- Job: the piece of a home rowing machine's front foot that touches the floor. It must grip, and not scratch a wooden floor.
- It fits a plastic foot that ends in a rectangular rim, 51.6 x 33.6 mm outside with 3 mm corners.
- Inside the rim is a socket, 45 x 27 mm at the mouth, 8.6 mm deep, narrowing by 1° per side.
- A screw head, 8 mm across and 3.5 mm high, stands in the middle of the socket's ceiling.
- The floor lies 3 mm below the rim.
- Load: up to 650 N straight down, plus small sideways pushes at every stroke.
- It must stay in when the machine is lifted, and be replaceable without tools.
- 6,000 a year.

Grip and a floor that must not be scratched call for rubber, so this is EPDM, pressed from a charge in a simple two-part mould. The sole plate is 3 mm thick and follows the rim, 51.6 x 33.6 mm, so the load goes straight from rim to floor. Over the rim's own face, about 515 mm², 650 N is about 1.3 MPa.

A plug on top holds it in the socket. At 45.5 x 27.5 mm it is 0.5 mm larger than the mouth each way, and it has the socket's own 1° taper, so the squeeze is the same over its whole height. It is 7 mm high and stops 1.6 mm short of the ceiling, so the rim seats first.

The plug is hollow, with walls about 4 mm thick. That lets it give as it is pushed in, and leaves room for the screw head, which reaches 1.9 mm below the plug's top.

CAD program (FreeCAD, mm):

```python
"""Front sole."""

from math import radians, tan
import FreeCAD as App
import Part
from FreeCAD import Vector

PAD_L = 52
PAD_W = 34
PAD_WALL = 3.5
PAD_SOLE = 3


def rounded_rectangle(length, width, radius, z):
    """A centred rectangular wire with round corners at height z."""
    x, y = length / 2 - radius, width / 2 - radius
    centres = [(x, y), (-x, y), (-x, -y), (x, -y)]
    arcs = [
        Part.makeCircle(radius, Vector(cx, cy, z), Vector(0, 0, 1), 90 * i, 90 * (i + 1))
        for i, (cx, cy) in enumerate(centres)
    ]
    edges = []
    for i, arc in enumerate(arcs):
        previous = arcs[i - 1]
        start = previous.valueAt(previous.LastParameter)
        end = arc.valueAt(arc.FirstParameter)
        edges += [Part.makeLine(start, end), arc]
    return Part.Wire(edges)


def block(length, width, low, high, radius, taper):
    """A drafted block that narrows from z = low to z = high."""
    shrink = abs(high - low) * tan(radians(taper))
    sections = [
        rounded_rectangle(length - 2 * less, width - 2 * less, radius - less, z)
        for z, less in ((low, 0), (high, shrink))
    ]
    return Part.makeLoft(sections, True, True)


length, width, top = PAD_L - 2 * PAD_WALL + 0.5, PAD_W - 2 * PAD_WALL + 0.5, PAD_SOLE + 7

result = (
    block(PAD_L - 0.4, PAD_W - 0.4, PAD_SOLE, 0, 3, 1)
    .fuse(block(length, width, PAD_SOLE, top, 1.8, 1))
    .cut(block(length - 8, width - 8, top, PAD_SOLE, 1.5, 1))
)
Part.show(result)
```
